A small slipping brake sits on a robot's motor shaft. Its friction linings are 0.5 mm thick, too weak to be driven by the shaft themselves, so each is bonded to a carrier. Design that carrier; one serves both sides of the brake.

- Shaft: 18 mm, with two flats 15.6 mm apart.
- Lining: a ring, 25 mm outside, that rubs from radius 9.1 outward.
- One carrier rests on a 20 mm shaft shoulder. The other is pressed by a disc spring with 105 N, close to the shaft.
- The carrier must slide along the shaft as the lining wears.
- The brake slips at 0.53 Nm, at most 0.67, shared by two linings.
- Pressure on the lining should be even.
- 9,000 a year.

At 9,000 a year a flat washer is stamped in one stroke. Hard spring steel strip keeps the driving edges from being hammered by the shaft's flats.

The outside is 25 mm, so the lining is backed to its rim. The hole is 18.2 mm, with two flats 15.8 mm apart. That is 0.1 mm of play a side, enough to slide as the lining wears, and it turns only about a degree before it drives.

Each carrier takes half of 0.67 Nm. The flats' corners lie about 4.5 mm from their middles, so each of the two that drive bears 0.335 / (2 × 0.0045) = 37 N.

Shoulder and spring both press near the bore, while the lining rubs further out. The carrier has to spread that force with little dishing. It is 1 mm thick; at half of that it would dish eight times as far.

Even 1 mm doesn't make the pressure even from the start. Evenly spread, the lining's 105 N would act about 1.7 mm outside the spring's edge and tilt the ring by 12 × 105 × 1.7 / (2π × 206,000 × 1³ × ln(12.5 / 9.1)) = 0.005 rad, or 0.018 mm across its 3.4 mm. A hard lining gives far less than that, so a new one bears on its inner edge. Each brake must first be slipped until its linings bear across their width, which takes about 0.02 mm off the inner edge, and only then be set to 0.53 Nm.

CAD program (FreeCAD, mm):

```python
"""Wrist backing plate."""

import FreeCAD as App
import Part
from FreeCAD import Vector


class Train:
    """What sits round a motor shaft, as radii."""

    def __init__(self, end, washer):
        self.end = end  # both ends of the shaft
        self.washer = washer


WRIST_TRAIN = Train(end=9, washer=12.5)
BACKING_T = 1
WASHER_PLAY = 0.1
FLAT = 1.2  # on both sides of the shaft's tail; they drive the backing plates and the encoder disc


def flatted_hole(t, play, thickness):
    radius = t.end + play
    flat = t.end - FLAT + play
    hole = Part.makeCylinder(radius, thickness)
    between_flats = Part.makeBox(2 * flat, 4 * radius, thickness, Vector(-flat, -2 * radius, 0))
    return hole.common(between_flats)


t = WRIST_TRAIN
thickness = BACKING_T

washer = Part.makeCylinder(t.washer, thickness)
washer = washer.cut(flatted_hole(t, WASHER_PLAY, thickness))

result = washer
Part.show(result)
```
